A drone's satellite receiver contains a compass, which the motor leads disturb. Two of these parts hold it above the body's top plate, under the cover.
- Below: a 3 mm plate with 4.5 mm holes, 42 mm apart, and M4 × 10 button screws from underneath.
- Above: the receiver, 12 mm thick and 30 g, with 4.5 mm holes and M4 × 20 button screws from on top.
- The nearest motor leads run 28 mm below the plate's top face and 129 mm to the side. The compass, in mid-receiver, should be as far from them as the room allows, and at least 155 mm.
- The cover's inside is 104 mm above the plate at the receiver's corners.
- Nothing magnetic near the compass.
- Hard landings: 30 N per kg.
- 200 a year.

The load is under 1 N, so distance and magnetism decide this part. Aluminium 6061 bar doesn't disturb the compass, and a plain round pillar needs only sawing, facing and tapping.

At 85 mm long it puts the receiver's top 97 mm above the plate, 7 mm under the cover at the corners. The compass is then 119 mm above the leads, and √(119² + 129²) = 175 mm away.

A 7 mm diameter leaves 1.5 mm of wall round an M4 thread and a shoulder wider than the 4.5 mm holes. Both ends are tapped 10 mm deep. The lower screw enters by 7 mm and the upper by 8, so neither bottoms. Both rims have a 0.3 mm chamfer, and the pillar is anodised.

The model, in CadQuery:

```python
"""Mast, upright along z. The origin is at mid-length, so the plate's top face lies at z = -42.5."""

import cadquery as cq

PITCH = {3: 0.5, 4: 0.7, 5: 0.8, 6.35: 25.4 / 36}
SPACER_D, SPACER_M, SPACER_TAP, PILLAR_EDGE = 7, 4, 10, 0.3
MAST_H = 85


def tapped(size, depth):
    """A blind thread from z = 0 down, with the tap drill's run-on."""
    thread = cq.Workplane("XY").circle(size / 2).extrude(-depth)
    drill = cq.Workplane("XY").circle((size - PITCH[size]) / 2).extrude(-(depth + 3 * PITCH[size]))
    return thread.union(drill)


diameter = SPACER_D
length = MAST_H
size = SPACER_M
depth = SPACER_TAP

hole = tapped(size, depth).translate((0, 0, length / 2))
result = (
    cq.Workplane("XY")
    .circle(diameter / 2)
    .extrude(length / 2, both=True)
    .edges("%CIRCLE")
    .chamfer(PILLAR_EDGE)
    .cut(hole)
    .cut(hole.mirror("XY"))
)
```
